This front half of a flying toy's casing covers three propellers and holds a 9 x 2.5 mm finger bearing against 70 N. From the spin axis and the toy's rear face, the bearing's front is at 19.9 mm; 27 mm propellers turn 28.7 out at 90, 210 and 330°, reaching 19.9; a central 23 x 16 mm cell lies along 30°, up to 15.4; the rear half offers cage rims of 16.9 mm radius at 4.7 and side walls 16 out at 9.2 mm, with a 5 x 0.7 mm tab at 150°; 1.2 mm screws enter from behind, two per cage, 15 mm from its axis at ±45° to outward, and two through a board (top 8.4 mm) at (−8.2, 12.2) and (6.5, −13.2). A finger cap turns on the bearing, its underside at 20.55 mm; its skirt, 5.9 to 6.2 mm in radius inside, hangs down to 19.9. At the board's edge, at 270°, lies a 7.5 mm wide USB socket, which reaches 9.6 with the tape on its back. The rear half's cradle for the cell rises to 15.9, with a 9 mm wide end wall toward 210° and two corners that begin 8.5 mm out toward 30°. Its lugs, up to 6.8, back the cage walls from inside at ±15, ±75 and ±105° to outward. It must stop an 8 mm fingertip, stay below 22.5 mm, and suit open-and-shut tools that need 0.9 mm walls, 200,000 a year.

The cages need side windows, but the mould has no side cores. So the bars hang from a band at 17.3 mm and end free at the rear rim, at 4.7 mm, which leaves each window open toward the rear. The widest is about 7.3 mm. Eight spokes and a ring close the front of each cage, and no opening there passes more than a 5.7 mm circle.

I mould it in ABS, for toughness in falls. The deck is 0.9 mm thick, the least that fills, and its underside at 16.1 mm leaves 0.7 mm over the cell. Two deep ribs beside the cell stiffen it and back onto the board under a hard pinch.

The bearing is pressed into an 8.95 mm pocket, onto a shoulder that touches only its outer ring, and a lip is heat-staked over it. Screw bosses with 0.95 mm pilot holes stand on the wide bars, midway between spokes, where mould pins reach them through the grille. Two longer posts hang from the deck to clamp the board.

The part in build123d (millimetres):

```python
"""Front shell."""

import functools
import math
from build123d import *

PITCH = 49.7  # rotor to rotor
ARM = PITCH / math.sqrt(3)
CAGE_ANGLES = (90, 210, 330)
HEIGHT = 22  # outside of the front grilles
CAP_PROUD = 0.5  # each cap stands so far beyond its grilles, so that the toy spins on either one
OVERALL = HEIGHT + CAP_PROUD
WALL = 0.9
DRAFT = 0.55
LEAN = math.tan(math.radians(DRAFT))
LEAD_IN = 0.3
CAGE_R = 16.9
CAGE_IN_R = 15.75
BAND_Z = 17.3  # where the front band ends and the windows begin
RIM_Z = HEIGHT - BAND_Z  # top of the rear rim, on which the bars stand
SPOKES = 8
SPOKE_W, SPOKE_T, SPOKE_EDGE = 0.9, 0.92, 0.22  # the least that fills in ABS
RING_R, RING_Z = 11.9, 21.6
MESH_CORNER = 0.65
LIP_R = 15.3
BAND_CURL = 2
CROWN = [(0, HEIGHT), (1.6, HEIGHT), (RING_R, RING_Z), (CAGE_R - 0.03, 19.15)]  # outside of a grille: radius, height
CEILING = [*[(r, z - SPOKE_T) for r, z in CROWN[:2]], (RING_R - 0.1, 20.5), (CAGE_IN_R - 0.06, 18.5)]
RELIEF_Z = 19  # between the two spokes next to the body the front band is cut down to this height
NARROW_BARS = (15, -15, 75, -75, 105, -105)
NARROW_BAR_W = (1.8, 1.4)  # at the band, at the rim
WIDE_BARS = (45, -45)
WIDE_BAR_W = (3.5, 3.1)
WINDOW_CORNER = 0.5
CHEEK_ANGLE = 134  # from here to the body the cage wall is closed
SCREW_R = 15
PILOT_D = 0.95
PILOT_L = 4.45
FRONT_BOSS_D, FRONT_BOSS_Z = 2.8, 9.9  # the blade tips pass it as the shell goes on
GUSSET_W, GUSSET_R, GUSSET_Z = (2.9, 3.2), (14.5, 15.1), 19.6
FLAT = 16  # centre to each side wall
ROOM = FLAT - 1
DECK_Z = 17
SEAM_Z, SEAM_GAP = 9.3, 0.1  # the gap lets the body screws clamp the board
TAB_W, TAB_H, TAB_ANGLE = 5, 0.7, 150  # the seam steps up in the middle of one side wall, and keys the shells
BLEND_R = 2.5
EDGE_R = 0.6
COVE_R = 0.6  # between the deck and each band
BOSS_FOOT_R, BOSS_FOOT_SLOPE, BOSS_NECK_Z = 9, 0.05, 18.9
BOSS_CREST_Z = 16.95  # ceiling under the flare
POST_AT = (-1, 14.7)  # in the bay's frame: a screw through the board on each side of the cell closes the body
POST_TIP_D = 2.8
BEARING_D = 9
BEARING_W = 2.5
OUTER_RING_BORE = 8
BEARING_PRESS = 0.05  # centres the rings; heat stakes hold them
STAKE_T, STAKE_LAP = 0.4, 0.35  # each stake as set: its thickness, and how far it laps its ring
LIP_H = 0.57
NECK_R = BEARING_D / 2 + WALL
CAP_H = 2.6
FRONT_SEAT_Z = OVERALL - CAP_H
BAY_ANGLE = CAGE_ANGLES[1] - 180
CELL_L = 23
CELL_W = 16
CELL_T = 6.5
CELL_ROOM = 0.7  # air between pouch and deck: a tenth of the cell's thickness for swelling; 1.1 under the bearing
PAD_T = 0.5
CELL_Z = DECK_Z - WALL - CELL_ROOM - CELL_T
BAY_WALL = 1.1  # at the root
FENCE_PLAY = 0.6
BAY_GAP = 0.2
END_WALL_W = 9
CORNER_X = 8.5
FENCE_CORNER, FENCE_NOTCH_X, FENCE_NOTCH_L = 1.3, -7.6, 5.8
BOARD_T = 0.8
BOARD_Z = CELL_Z - PAD_T - BOARD_T
USB_SINK = 1.6  # from the board's part side to the socket's wide side
TAPE_T = 0.4


def polar(r, angle):
    return r * math.cos(math.radians(angle)), r * math.sin(math.radians(angle))


CAGES = [Pos(*polar(ARM, a)) * Rot(0, 0, a) for a in CAGE_ANGLES]
BAY = Rot(0, 0, BAY_ANGLE)
SIDES = (1, -1)
POSTS = [BAY * Pos(POST_AT[0], side * POST_AT[1]) * Rot(0, 0, side * 120) for side in SIDES]  # +X toward the side wall
BOARD_TOP = BOARD_Z + BOARD_T
ON_BASE = (Align.CENTER, Align.CENTER, Align.MIN)


def corner_at(shape, point):
    return shape.vertices().sort_by_distance((*point, 0))[0]


def three_sided(flat):
    """The triangle whose sides lie that far from the centre."""
    with BuildSketch() as triangle:
        RegularPolygon(flat, 3, major_radius=False, rotation=CAGE_ANGLES[0])
    return triangle.sketch


def between_spokes():
    """The wedge between two neighbouring spokes, on +X."""
    half = 180 / SPOKES
    with BuildSketch() as wedge:
        with Locations((SPOKE_W / 2 / math.sin(math.radians(half)), 0)):
            Polygon((0, 0), polar(CAGE_R + 1, -half), polar(CAGE_R + 1, half), align=None)
    return wedge.sketch


def mesh_openings():
    """The two openings between neighbouring spokes, inside and outside the ring, on +X."""
    with BuildSketch() as openings:
        with Locations(Rot(0, 0, 180)):
            Circle(LIP_R)
            Circle(RING_R + SPOKE_W / 2, mode=Mode.SUBTRACT)
            Circle(RING_R - SPOKE_W / 2)
        add(between_spokes(), mode=Mode.INTERSECT)
        fillet(openings.vertices(), MESH_CORNER)
    return openings.sketch


@functools.cache
def grille(band_z):
    """A domed grille of eight spokes and a ring, their edges broken, in a band that ends at that height."""
    with BuildPart() as part:
        with BuildSketch(Plane.XZ.rotated((0, 0, 180 / SPOKES))) as section:
            Polygon(*CEILING, (CAGE_IN_R, band_z), (CAGE_R, band_z), *CROWN[::-1], align=None)
            fillet(corner_at(section, CROWN[-1]), BAND_CURL)
        revolve(axis=Axis.Z)
        with BuildSketch(Plane.XY.offset(band_z)):
            with PolarLocations(0, SPOKES):
                add(mesh_openings())
        extrude(amount=HEIGHT, mode=Mode.SUBTRACT)
        sides = [face for face in part.faces(Select.LAST) if abs(face.normal_at().Z) < 1e-3]
        chamfer([edge for face in sides for edge in face.edges() if abs((edge % 0.5).Z) < 0.9], SPOKE_EDGE)
    return part.part


def band_relief():
    """What is taken off the front band between the two spokes next to the body: its lip and its crest."""
    start, wall = RING_R + 1.5, CAGE_IN_R - 0.03
    with BuildPart() as relief:
        with BuildSketch(Plane.XZ):
            Polygon((start, BAND_Z + 0.7), (wall, BAND_Z + 0.7), (wall, RELIEF_Z), (CAGE_R + 0.5, RELIEF_Z), (CAGE_R + 0.5, HEIGHT), (start, HEIGHT), align=None)
        revolve(axis=Axis.Z)
        with BuildSketch(Plane.XY.offset(BAND_Z)):
            add(between_spokes(), rotation=180)
        extrude(amount=HEIGHT, mode=Mode.INTERSECT)
    return relief.part


def cage_wall(lean):
    """The cage's side wall below the band; on +X both its faces lean so far toward each other."""
    with BuildPart() as wall:
        for r, side, mode in ((CAGE_R, -1, Mode.ADD), (CAGE_IN_R, 1, Mode.SUBTRACT)):
            with BuildSketch(Plane.XY.offset(BAND_Z).rotated((0, 0, 180))):
                Circle(r)
            extrude(amount=BAND_Z, dir=(side * lean, 0, -1), mode=mode)
    return wall.part


def cheek(seam_z):
    """The closed part of the cage wall, on the body's side."""
    half = 180 - CHEEK_ANGLE
    with BuildPart() as part:
        with BuildSketch(Plane.XY.offset(BAND_Z)):
            Polygon(*[polar(r, side * half) for r, side in ((RING_R, -1), (2 * CAGE_R, -1), (2 * CAGE_R, 1), (RING_R, 1))], align=None)
        extrude(amount=seam_z - BAND_Z, taper=2 * DRAFT)
        add(cage_wall(LEAN / math.cos(math.radians(half))), mode=Mode.INTERSECT)
    return Rot(0, 0, 180) * part.part


def boss_ceiling(pocket_z):
    """The room under the bearing boss: round the pocket, and below its shoulder where that stands above the deck's underside."""
    under = DECK_Z - WALL
    foot_r, crest_r = BOSS_FOOT_R - 0.6, NECK_R + 0.6
    with BuildPart() as room:
        with BuildSketch(Plane.XZ):
            with BuildLine():
                Polyline((foot_r, under), (foot_r, under - 1), (0, under - 1), (0, pocket_z - WALL), (NECK_R, pocket_z - WALL), (NECK_R + 0.1, BOSS_CREST_Z), (crest_r, BOSS_CREST_Z))
                TangentArc((foot_r, under), (crest_r, BOSS_CREST_Z), tangent=(-1, 2 * BOSS_FOOT_SLOPE))
            make_face()
        revolve(axis=Axis.Z)
    return room.part


def deck_plan():
    """The body's triangle, blended into the cages."""
    with BuildSketch() as plan:
        add(three_sided(FLAT))
        with Locations(*CAGES):
            Circle(CAGE_R - 0.15)
        fillet([v for v in plan.vertices() if math.hypot(v.X, v.Y) < ARM], BLEND_R)
    return plan.sketch


def half_body(seam_z, seat_z, staked):
    """What the middles of both shells share, outside up: deck, side walls, cheeks and bearing boss."""
    pocket_z = seat_z - BEARING_W
    with BuildPart() as shell:
        # Deck and side walls
        with BuildSketch(Plane.XY.offset(DECK_Z)):
            add(deck_plan())
        extrude(amount=seam_z - DECK_Z, taper=DRAFT)
        fillet(shell.faces().sort_by(Axis.Z)[-1].edges(), EDGE_R)
        Cylinder(FLAT + 4.3, HEIGHT, align=ON_BASE, mode=Mode.INTERSECT)
        with Locations(*CAGES):
            Cylinder(CAGE_IN_R + 0.4, HEIGHT, align=ON_BASE, mode=Mode.SUBTRACT)
            add(cheek(seam_z))
        # The room inside, open toward each cage
        with BuildSketch(Plane.XY.offset(seam_z)):
            add(three_sided(ROOM))
        extrude(amount=DECK_Z - WALL - seam_z, taper=DRAFT, mode=Mode.SUBTRACT)
        # Bearing boss: a flare, and a neck that ends under the cap
        top = seat_z + (STAKE_T if staked else LIP_H)
        with BuildSketch(Plane.XZ):
            with BuildLine():
                Polyline((NECK_R + 0.05, BOSS_NECK_Z), (NECK_R, top), (0, top), (0, DECK_Z - 2 * WALL), (BOSS_FOOT_R - 1, DECK_Z - 2 * WALL), (BOSS_FOOT_R - 1, DECK_Z), (BOSS_FOOT_R, DECK_Z))
                TangentArc((BOSS_FOOT_R, DECK_Z), (NECK_R + 0.05, BOSS_NECK_Z), tangent=(-1, BOSS_FOOT_SLOPE))
            make_face()
        revolve(axis=Axis.Z)
        add(boss_ceiling(pocket_z), mode=Mode.SUBTRACT)
        # Pocket for the outer ring: its shoulder touches that ring only, and its lip is staked down over the ring
        pocket_r = (BEARING_D - BEARING_PRESS) / 2
        shoulder_r = OUTER_RING_BORE / 2 - 0.1
        lap_r = BEARING_D / 2 - STAKE_LAP
        mouth = [(pocket_r, seat_z), (lap_r, seat_z), (lap_r, top)] if staked else [(pocket_r, top - LEAD_IN), (pocket_r + LEAD_IN, top)]
        with BuildSketch(Plane.XZ):
            Polygon((0, seam_z), (shoulder_r, seam_z), (shoulder_r, pocket_z), (pocket_r, pocket_z), *mouth, (0, top), align=None)
        revolve(axis=Axis.Z, mode=Mode.SUBTRACT)
    return shell.part


def bar(widths):
    """A side bar on +X that tapers toward the rim."""
    top, bottom = widths
    with BuildPart() as part:
        with BuildSketch(Plane.YZ.offset(LIP_R - 1)) as outline:
            Polygon((-bottom / 2, RIM_Z), (bottom / 2, RIM_Z), (top / 2, BAND_Z), (-top / 2, BAND_Z), align=None)
            with Locations((0, BAND_Z + 0.5)):
                Rectangle(top + 2, 1)
            fillet([corner_at(outline, (side * top / 2, BAND_Z)) for side in (-1, 1)], WINDOW_CORNER)
        extrude(amount=4)
        add(cage_wall(LEAN), mode=Mode.INTERSECT)
    return part.part


def rib(outline, widths):
    """A rib along +X with that outline of (radius, height), and its widths at the bottom and at the top."""
    heights = min(z for _, z in outline) - 0.1, max(z for _, z in outline) + 0.1
    with BuildPart() as part:
        with BuildSketch(Plane.XZ):
            Polygon(*outline, align=None)
        extrude(amount=max(widths), both=True)
        with BuildSketch(Plane.YZ):
            side = [(w / 2, z) for w, z in zip(widths, heights)]
            Polygon(*side, *[(-y, z) for y, z in side[::-1]], align=None)
        extrude(amount=2 * CAGE_R, both=True, mode=Mode.INTERSECT)
    return part.part


def pilot_hole(depth):
    """The cored hole for a thread-forming screw, from z = 0 upward."""
    with BuildPart() as hole:
        Cone(PILOT_D / 2 + 0.02, PILOT_D / 2 + 0.02 - depth * LEAN, depth, align=ON_BASE)
        Cone(PILOT_D / 2 + 0.15, PILOT_D / 2, LEAD_IN, align=ON_BASE)
    return hole.part


def screw_boss():
    """The boss at the foot of a wide bar on +X, with the gusset that runs up to the band."""
    root = CAGE_IN_R + 0.25
    with BuildPart() as boss:
        add(rib([(GUSSET_R[0], FRONT_BOSS_Z - 0.3), (root, FRONT_BOSS_Z - 0.3), (root, GUSSET_Z - 0.6), (GUSSET_R[1], GUSSET_Z)], GUSSET_W))
        with BuildSketch(Plane.XY.offset(FRONT_BOSS_Z)):
            with Locations((SCREW_R, 0)):
                Circle(FRONT_BOSS_D / 2)
                Rectangle(root + 0.1 - SCREW_R, FRONT_BOSS_D, align=(Align.MIN, Align.CENTER))
        extrude(amount=RIM_Z - FRONT_BOSS_Z, taper=DRAFT)
        with Locations((SCREW_R, 0, RIM_Z)):
            add(pilot_hole(PILOT_L), mode=Mode.SUBTRACT)
    return boss.part


def front_cage():
    """Grille, band and eight bars; each wide bar carries a screw boss."""
    with BuildPart() as cage:
        with Locations(*[Rot(0, 0, a) for a in NARROW_BARS]):
            add(bar(NARROW_BAR_W))
        with Locations(*[Rot(0, 0, a) for a in WIDE_BARS]):
            add(bar(WIDE_BAR_W))
            add(screw_boss())
        add(grille(BAND_Z))
        add(band_relief(), mode=Mode.SUBTRACT)
    return cage.part


def cove():
    """The blend between the deck and a cage's band, from one edge of the deck to the other."""
    foot, head = (CAGE_R + COVE_R, DECK_Z - 0.02), (CAGE_R - 0.03, DECK_Z + COVE_R)
    with BuildPart() as part:
        with BuildSketch(Plane.XZ):
            with BuildLine():
                RadiusArc(foot, head, 1.2 * COVE_R)
                Polyline(head, (CAGE_R - 0.4, head[1]), (CAGE_R - 0.4, foot[1]), foot)
            make_face()
        revolve(axis=Axis.Z)
        with BuildSketch(Plane.XY.offset(DECK_Z - 1)):
            with Locations(CAGES[0].inverse()):
                add(deck_plan())
            offset(amount=-EDGE_R - 0.05)
        extrude(amount=2, mode=Mode.INTERSECT)
    return part.part


def front_post():
    """A screw boss that hangs from the deck down to the board, joined above the seam to the side wall on its +X side."""
    root_z = DECK_Z - WALL + 0.2
    d = POST_TIP_D + 2 * (root_z - BOARD_TOP) * LEAN
    with BuildPart() as part:
        with BuildSketch(Plane.XY.offset(root_z)):
            Circle(d / 2)
        extrude(amount=BOARD_TOP - root_z, taper=DRAFT)
        with BuildSketch(Plane.XY.offset(root_z)):
            Rectangle(d / 2 + WALL, POST_TIP_D - 0.6, align=(Align.MIN, Align.CENTER))
        extrude(amount=SEAM_Z + LEAD_IN - root_z, taper=DRAFT)
    return part.part


def bay_wall(outline, root_z, end_z):
    """A drafted wall of the cell's bay on that outline, with a lead-in round its free end."""
    with BuildPart() as wall:
        with BuildSketch(Plane.XY.offset(root_z)):
            add(outline)
        extrude(amount=end_z - root_z, taper=DRAFT)
        chamfer(wall.faces().sort_by(Axis.Z)[-1 if end_z > root_z else 0].edges(), 2 * LEAD_IN / 3)
    return wall.part


def fences():
    """Two deep ribs under the deck, beside the cell and round its far corners. They stiffen the deck, back the board and carry a pinch past the pouch."""
    x, y = -CELL_L / 2 - FENCE_PLAY, CELL_W / 2 + FENCE_PLAY
    start, end = END_WALL_W / 2 + 2 * BAY_GAP, CORNER_X - 2 * BAY_GAP
    with BuildSketch() as outline:
        outside = (x - BAY_WALL, y + BAY_WALL)
        Polygon((end, y), (end, outside[1]), outside, (outside[0], start), (x, start), (x, y), align=None)
        fillet(corner_at(outline, (x, y)), FENCE_CORNER)
        fillet(corner_at(outline, outside), FENCE_CORNER + BAY_WALL)
    with BuildPart() as part:
        add(bay_wall(outline.sketch, DECK_Z - WALL + 0.1, BOARD_TOP + BAY_GAP))
        mirror(about=Plane.XZ)
        # One steps over the socket and its tape
        with BuildSketch(Plane.XY.offset(BOARD_TOP)):
            with Locations((FENCE_NOTCH_X, -y - BAY_WALL / 2)):
                Rectangle(FENCE_NOTCH_L, 1.5 * BAY_WALL)
        extrude(amount=USB_SINK - BOARD_T + TAPE_T + SEAM_GAP, taper=2 * DRAFT, mode=Mode.SUBTRACT)
    return part.part


def seam_step(play):
    """The step in the seam, across the side wall on +X: the rear wall's tab, or with play the front wall's notch."""
    low, top = SEAM_Z - 2 * SEAM_GAP, SEAM_Z - SEAM_GAP + TAB_H + play
    half = TAB_W / 2 + play
    with BuildPart() as part:
        with BuildSketch(Plane.YZ.offset(ROOM - play)):
            Polygon((-half - 0.1, low), (half + 0.1, low), (half, top), (-half, top), align=None)
        extrude(amount=FLAT - ROOM - 0.05 + 3 * play)
    return part.part


@functools.cache
def make_front_shell(staked=True):
    under = DECK_Z - WALL
    with BuildPart() as shell:
        add(half_body(SEAM_Z, FRONT_SEAT_Z, staked))
        with Locations(Rot(0, 0, TAB_ANGLE)):
            add(seam_step(SEAM_GAP), mode=Mode.SUBTRACT)
        # Bosses for the body screws, which hold the board down
        with Locations(*POSTS):
            add(front_post())
        with Locations(*[Pos(0, 0, BOARD_TOP) * place for place in POSTS]):
            add(pilot_hole(under - BOARD_TOP - 0.1), mode=Mode.SUBTRACT)
        with Locations(BAY):
            add(fences())
        with Locations(*CAGES):
            add(front_cage())
            add(cove())
    return shell.part


result = make_front_shell()
```
